A welding workstation keeps its switchgear on an upright steel plate inside a welded steel frame. Two identical cross members hold that plate, one 248 mm above the other.

Datum: middle of the member's length, x along it.
- It spans between frame members whose inner faces are 916 mm apart. These are 40 mm square, and it should stand out from them nowhere.
- The plate's front face lies in the plane of the frame posts' rear faces. It has 6.5 mm holes for M5 screws at x = -420, 0 and 420.
- The screws can be driven only from the rear, and nobody can reach behind the member.
- Plate and switchgear weigh 11 kg. The upper member also carries 22 kg near its middle, from the rear edge of a shelf.
- Indoor use; 200 a year.

The member has to span 916 mm, carry a shelf and take screws from one side only. I use 40 x 40 x 2 square steel tube: it matches the frame, welds to it directly and needs only sawing and three holes.

The shelf's 22 kg is 215 N. At mid-span that gives 215 x 0.916 / 4 = 49 N m, and with a section modulus of about 3,470 mm³ the stress is 14 MPa. The sag is about 0.2 mm.

A 2 mm wall is too thin for a durable M5 thread, and a nut behind it can't be held. So the rear face gets three 7 mm holes for blind rivet nuts at -420, 0 and 420. Each hole has a 0.4 mm lead-in in which the nut's small head lies flush, so the plate sits flat on the tube. The holes are drilled in a jig before welding, and the rail is powder coated with the frame.

The part in OpenSCAD (millimetres):

```openscad
// Plate rail.

$fn = 96;

eps = 0.01;

rivet_nut_hole = 7;  // M5
lead_in = 0.4;  // chamfer at the mouth of seats
half_w = 500;
top_t = 2;
tube = 40;
tube_wall = 2;
frame_x = half_w - top_t;
inner_x = frame_x - tube;
elec_screw_x = [-420, 0, 420];

module rounded_square(w, h, r) {
    offset(r = r)
        square([w - 2 * r, h - 2 * r], center = true);
}

// A tube along x, centred on the origin.
module tube(length, w = tube, h = tube, wall = tube_wall) {
    rotate([90, 0, 90])
        linear_extrude(length, center = true)
            difference() {
                rounded_square(w, h, 2 * wall);
                rounded_square(w - 2 * wall, h - 2 * wall, wall);
            }
}

// A hole with a lead-in, down from z = 0.
module seat(d, depth) {
    translate([0, 0, -depth - eps])
        cylinder(d = d, h = depth + 2 * eps);
    translate([0, 0, -2 * lead_in])
        cylinder(r1 = d / 2 - lead_in, r2 = d / 2 + lead_in + eps, h = 2 * lead_in + eps);
}

difference() {
    tube(2 * inner_x);

    // For blind rivet nuts, whose small heads lie flush in the lead-in.
    for (x = elec_screw_x)
        translate([x, tube / 2, 0])
            rotate([-90, 0, 0])
                seat(rivet_nut_hole, tube_wall);
}
```
